At the end of a robot's beam hang a switch box, above, and a vacuum pump, below. One piece should carry both.

Datum: the beam's axis at its end face; x across, y outward, z up.
- Beam: 150 x 70 mm, M8 threads at x ±38, z ±26.
- Box: underside at z 199, M6 threads at x -101 and -6, y 48 and 138. It weighs 25 kg, centred at x -171, y 108. Its air outlet, 110 mm across at x -53.5, y 93, stays open. Its fan, sockets and glands hang below it, from x -128 outward and from y 169 outward, and must stay clear.
- Pump: feet at z -213, M6 threads at x -210 and -70, y 60 and 135; 15 kg. Its motor, 126 mm in diameter, passes back through the end plane at x -140, z -123.
- Three 4 mm cables cross that plane at (20, 0), (6, 142) and (6, 124). The robot's other cables and hoses cross it in a bundle at x -220 to -140, z 50 to 115, which stays open.

It needs an earth point. 150 a year.

Both loads sit outward of the beam's end, so a single plate bent to a U serves: a back against the beam, a shelf on top for the box and one below for the pump, each 160 mm deep. It is 8 mm S235, laser-cut, with 10 mm bend radii.

The weak place is the box's shelf, where the air window leaves only 16.5 mm at one side. The box's centre lies 70 mm outside the nearer row of screws, so the outer screw there carries 284 N. The strip beside the window is worst 16 mm inward of the window's middle, where it is 18.9 mm wide and 61 mm from that screw: 17 300 / 201 = 86 N/mm², which S235 bears well.

The motor passes a 132 mm hole with 3 mm all round. Cable holes are 12 mm, to take grommets. An M4 thread takes the earth wire. The back widens below the beam on the side away from the pump.

CAD program (CadQuery, mm):

```python
"""End bracket. Closes the beam; its upper flange carries the box and its lower one the pump."""

import cadquery as cq

CLEAR = {3: 3.4, 4: 4.5, 5: 5.5, 6: 6.6, 8: 9}
FOOT_T = 19
POST_H = 286
HEAD_T = 12
SUPPORT_H = 120
SEAT_T = 8
SUPPORT_Z = FOOT_T + POST_H + HEAD_T
SEAT_Z = SUPPORT_Z + SUPPORT_H
BEAM_H = 70
BEAM_PORTS = [(x, z) for x in (-38, 38) for z in (-26, 26)]
BEAM_Z = SEAT_Z + SEAT_T + BEAM_H / 2
BEAM_CABLE_HOLE = (20, 0)
BRACKET_T, BRACKET_R, BRACKET_TOP, BRACKET_BOTTOM, BRACKET_SHELF = 8, 10, 679, 259, 160
BRACKET_NECK, BRACKET_FOOT, BRACKET_STEP = (-125, 19), (-240, -40), (90, 653, 431)
BRACKET_WING, BRACKET_KNEE = (162, 287, 280), 450
BRACKET_STUD = (-80, 140)  # for its earth wire
PUMP_X = -140
PUMP_Z = 357
PUMP_MOTOR = (126, 210)
PUMP_FEET = [(x, y) for x in (-70, 70) for y in (60, 135)]
STOP_CABLE_HOLES = [(6, 142), (6, 124)]
BOX_W = 380
BOX = (BRACKET_NECK[1] - BOX_W / 2, BRACKET_T)
BOX_BOLTS = [(x, y) for x in (70, 165) for y in (40, 130)]
OUTLET_AT = (117.5, 85)
OUTLET_D = 110
CABLE_HOLE_D = 12

(left, right), (heel, toe), (step_x, step_z, wing_z), (wing_x, tip_z, hem_z) = BRACKET_NECK, BRACKET_FOOT, BRACKET_STEP, BRACKET_WING
top, bottom = BRACKET_TOP - BEAM_Z, BRACKET_BOTTOM - BEAM_Z
face = [(left, BRACKET_TOP), (left, BRACKET_KNEE), (heel, BRACKET_KNEE), (heel, BRACKET_BOTTOM), (toe, BRACKET_BOTTOM), (toe, hem_z), (wing_x, hem_z),
        (wing_x, tip_z), (step_x, wing_z), (step_x, step_z), (right, step_z), (right, BRACKET_TOP)]

# The bent sheet: a channel that opens along +Y
channel = (
    cq.Workplane("YZ", origin=(heel, 0, 0))
    .polyline([
        (BRACKET_SHELF, top), (0, top), (0, bottom), (BRACKET_SHELF, bottom),
        (BRACKET_SHELF, bottom + BRACKET_T), (BRACKET_T, bottom + BRACKET_T),
        (BRACKET_T, top - BRACKET_T), (BRACKET_SHELF, top - BRACKET_T),
    ])
    .close()
    .extrude(wing_x - heel)
    .edges("|X").filter(lambda e: abs(e.Center().y - BRACKET_T) < 0.01).fillet(BRACKET_R)
    .edges("|X and <Y").fillet(BRACKET_R + BRACKET_T)
)

outline = (
    cq.Workplane("XZ")
    .polyline([(x, z - BEAM_Z) for x, z in face])
    .close()
    .extrude(-BRACKET_SHELF)
)

bracket = channel.intersect(outline)

# Holes in the web
bracket = (
    bracket.copyWorkplane(cq.Workplane("XZ"))
    .pushPoints(BEAM_PORTS).hole(CLEAR[8], BRACKET_T)
    .pushPoints([BEAM_CABLE_HOLE, *STOP_CABLE_HOLES]).hole(CABLE_HOLE_D, BRACKET_T)
    .pushPoints([BRACKET_STUD]).hole(4, BRACKET_T)
    .pushPoints([(PUMP_X, PUMP_Z - BEAM_Z)]).hole(PUMP_MOTOR[0] + 6, BRACKET_T)
)

# Holes in the upper flange
bracket = (
    bracket.copyWorkplane(cq.Workplane("XY", origin=(*BOX, top)))
    .pushPoints(BOX_BOLTS).hole(CLEAR[6], BRACKET_T)
    .pushPoints([OUTLET_AT]).hole(OUTLET_D, BRACKET_T)  # lets the box's cooling air out
)

# Holes in the lower flange
bracket = (
    bracket.copyWorkplane(cq.Workplane("XY", origin=(PUMP_X, 0, bottom + BRACKET_T)))
    .pushPoints(PUMP_FEET).hole(CLEAR[6], BRACKET_T)
)

result = bracket
```
